- In a pneumatic wire gripper, this part cuts copper wire of 0.1 to 1.2 mm against an anvil. It also carries the sprung jaw that first clamps the supply end.
- Datum: the anvil's face and the cylinder's axis, which is level. When shut, the piston rod's end is 34 mm from the face; it has an M8 thread 14 mm deep. Opening draws it back 6 mm.
- Anvil: a hardened 16 mm guide bore. A 3 mm pin, 20 mm behind the face, reaches in from above to 6.5 mm from the axis. The wire slot's floor is 5 mm below the axis, with 1 mm corner radii. Seen from the cylinder, the supply is on the right and the stator on the left: the wire is drawn down over the floor's right end and rises to the left, across jaw and edge.
- Jaw: a plunger 7.92 mm across and 12 mm long, on a spring 18 mm long when jaw and edge are level. A level 2.5 mm cross pin retains it: it passes through a 5 mm eye, whose middle is 5 mm from the jaw's rear, and stops the jaw 1 mm proud of the edge.
- Forces: cylinder 628 N at 5 bar; spring up to 346 N.
- 80 a year.

The edge must stay sharp and the shank must slide, so I turn the blade from O1 bar, mill it, harden it and grind shank and edge. The M8 stud stays soft, behind a round relief.

The shank is 15.92 mm across, 0.08 mm under the anvil's bore. A groove 3.2 mm wide runs on the pin and keeps the edge upright, across the wire. It is open in front, so the anvil slides off with its pin.

The edge is a 90° wedge, 2.5 mm high and 5.5 mm beside the axis. The jaw's 8 mm bore is set 1.6 mm to the other side; on the axis it would cut into the wedge's foot. With 1.2 mm wire, the jaw still stands 1.3 mm proud of the land round it.

The edge ends 3.5 mm below the axis, 0.5 mm clear of the slot's corner radius.

At 5 bar, 628 − 346 = 282 N is left for cutting. The thickest wire needs about 1.13 mm² × 200 MPa = 226 N, a margin to be tested.

CAD program (OpenSCAD, mm):

```openscad
// Blade. Origin: on the axis at the piston rod's end, 34 mm behind the anvil's face when shut.
// z points to the anvil's face, y up and x to the stator's side.

$fn = 96;
eps = 0.01;

BLADE_D = 16;
BLADE_EDGE = 5.5;  // the edge's place across the blade
BLADE_LAND = 2.5;  // the edge's height over the land
BLADE_FLATS = 14;
GRIP_JAW = [8, 12];  // sprung, in the blade: it clamps the supply end before the edge cuts
GRIP_JAW_X = -1.6;
GRIP_JAW_PROUD = 1;
GRIP_SPRING_L = 18;
GRIP_PIN = [2.5, 14];
GRIP_EYE = 5;
GRIP_EYE_Z = 5;
GRIPPER_STROKE = 10;
GRIPPER_GAP = 6;  // takes no finger; the rest of the cylinder's stroke presses the edge home and allows for regrinding
GRIPPER_WALL = 10;
ANVIL_SLOT = 37;
BLADE_PIN = [6.5, 17];
WIRE_SILL = -5;
BLADE_L = GRIPPER_WALL + ANVIL_SLOT - GRIPPER_GAP - 7;
BLADE_HEEL = WIRE_SILL + 1.5;  // the edge ends here, on the anvil's ground face
BLADE_ROOT = 0.5;
BLADE_RELIEF = [6, 2.5];
GRIP_SEAT = BLADE_L - GRIP_JAW[1] - GRIP_SPRING_L;
GRIP_PIN_Z = BLADE_L + GRIP_JAW_PROUD - GRIP_JAW[1] + GRIP_EYE_Z - (GRIP_EYE - GRIP_PIN[0]) / 2;
HARD_PLAY = 0.08;  // of a plunger in a bore that is hardened after it is sized
TIGHT_SEAT = 2.49;  // reamer for the pin that only its fit holds

half = BLADE_D / 2;
land = BLADE_L - BLADE_LAND;
blank = BLADE_L + 5;
groove = BLADE_L - ANVIL_SLOT + BLADE_PIN[1] + GRIPPER_GAP - GRIPPER_STROKE;
neck = BLADE_RELIEF[0] / 2;
relief = BLADE_RELIEF[1];

module shaft() {
    rod = 8 / 2;  // rod thread M8
    chamfer = 0.8;
    rotate_extrude() {
        difference() {
            polygon([[0, -12], [rod - chamfer, -12], [rod, -12 + chamfer], [rod, 0], [0, 0]]);
            translate([neck + relief / 2, -relief / 2]) circle(d = relief);
        }
        square([(BLADE_D - HARD_PLAY) / 2, blank]);
    }
}

// A cutter along z with a rounded lower rim.
module round_cutter(d, length, r) {
    rotate_extrude() {
        translate([0, r]) square([d / 2, length - r]);
        square([d / 2 - r, length]);
        intersection() {
            translate([d / 2 - r, r]) circle(r);
            square([d / 2, length]);
        }
    }
}

module pin_groove() {
    floor_y = BLADE_PIN[0] - 0.5;
    hull()
        for (z = [groove, BLADE_L])
            translate([0, floor_y, z])
                rotate([-90, 0, 0])
                    round_cutter(3.2, half - floor_y, BLADE_ROOT);
}

difference() {
    shaft();

    // the pin runs here, against turning; open in front, so the anvil slides off
    pin_groove();

    // land and cutting edge
    rotate([90, 0, 0])
        linear_extrude(BLADE_D, center = true)
            polygon([
                [-half, land],
                [BLADE_EDGE - BLADE_LAND, land],
                [BLADE_EDGE, BLADE_L],
                [half, BLADE_L + BLADE_EDGE - half],
                [half, blank + eps],
                [-half, blank + eps]
            ]);
    translate([-half, -half, land])
        cube([BLADE_D, BLADE_HEEL + half, blank - land + eps]);

    // jaw and its pin
    translate([GRIP_JAW_X, 0, GRIP_SEAT])
        cylinder(d = GRIP_JAW[0], h = BLADE_L);
    translate([-half, 0, GRIP_PIN_Z])
        rotate([0, 90, 0])
            cylinder(d = TIGHT_SEAT, h = BLADE_D);

    // spanner flats
    for (s = [0, 1])
        mirror([0, s, 0])
            translate([-half, BLADE_FLATS / 2, -eps])
                cube([BLADE_D, half - BLADE_FLATS / 2, 6 + eps]);
}
```
